- Carries the electronics of a survey drone between two fuselage frames. The units hang below it and are reached through the belly.
- Datum: x from the centre plane, y aft from the wing's leading edge.
- Frame faces at y 19 and y 271. Each frame is 3 mm thick with two slots, 20.2 x 3.2 mm, at x ±42.
- Power board: M3 posts on 110 x 102 mm, centred at y 88.
- Autopilot mounts: M3 on 64 x 62 mm, centred at y 185.
- Radio 50 x 36 mm at x -32, y 250; receiver 42 x 32 mm at x 32, y 250; both taped on.
- Leads that pass through: battery, x ±17 near y 50; wing supply, x ±52, y 82 to 126; signal leads, x ±55, y 160 to 190.
- Free width 155 mm.
- Load: 0.4 kg in all, at 3.5 g.
- 80 needed yearly.

Everything here is flat, so one laser-cut sheet does it. I take 3 mm birch plywood: it fills the frames' slots with 0.2 mm to spare, glues well and does not conduct behind a live board.

The deck is 140 mm wide and 252 mm long between the frames, with two 20 mm tabs at each end that reach through the frames' full 3 mm.

Openings follow the leads: 52 x 34 mm for the battery, and four of 18 x 56 mm beside the board and autopilot. The side openings leave a 15 mm bridge at y 139, because the board's rear screws stand there. A middle window of 64 x 56 mm takes out about 7 g.

The weakest section is at y 104, where 40 mm of wood remains. Even with the whole 14 N at mid-span, 14 x 0.252 / 4 = 0.88 N m gives 15 MPa, which birch plywood carries easily along its face grain. Across the grain, three thin plies bear only about 10 MPa, so the deck must be cut with the face grain running fore and aft.

CAD program (FreeCAD, mm):

```python
"""Avionics deck."""

import FreeCAD as App
import Part
from FreeCAD import Vector

SIDES = (1, -1)  # right, left
PLY = 3  # birch plywood of deck and frames
CLEAR = {2: 2.4, 2.2: 2.5, 2.5: 2.9, 2.9: 3.3, 3: 3.4, 4: 4.5, 5: 5.5}
WING_FRAME_Y = 16
BAY_FRAME_Y = 271
TAB = 20
DECK_TABS = (-42, 42)
BOARD_Y = 88
BOARD_HOLES = (110, 102)
PILOT_Y = 185
PILOT_HOLES = (64, 62)


def corners(size, y=0):
    return [(i * size[0] / 2, y + j * size[1] / 2) for i in SIDES for j in SIDES]


def tabs(xs, ys):
    return [Part.makeBox(TAB, ys[1] - ys[0], PLY, Vector(x - TAB / 2, ys[0], 0)) for x in xs]


def window(x, y, width, length, radius):
    box = Part.makeBox(width, length, PLY, Vector(x - width / 2, y - length / 2, 0))
    return box.makeFillet(radius, [e for e in box.Edges if e.BoundBox.ZLength > PLY / 2])


front, rear = WING_FRAME_Y + PLY, BAY_FRAME_Y
deck = Part.makeBox(140, rear - front, PLY, Vector(-70, front, 0))
deck = deck.multiFuse(tabs(DECK_TABS, (front - PLY, rear + PLY))).removeSplitter()

cuts = [window(0, 45, 52, 34, 6)]  # the battery's leads
cuts.append(window(0, 102, 64, 56, 8))
cuts += [window(side * 53, y, 18, 56, 6) for side in SIDES for y in (104, 175)]  # the wings' supply and signal leads
for x, y in corners(BOARD_HOLES, BOARD_Y) + corners(PILOT_HOLES, PILOT_Y):
    cuts.append(Part.makeCylinder(CLEAR[3] / 2, PLY, Vector(x, y, 0)))

result = deck.cut(cuts)
Part.show(result)
```
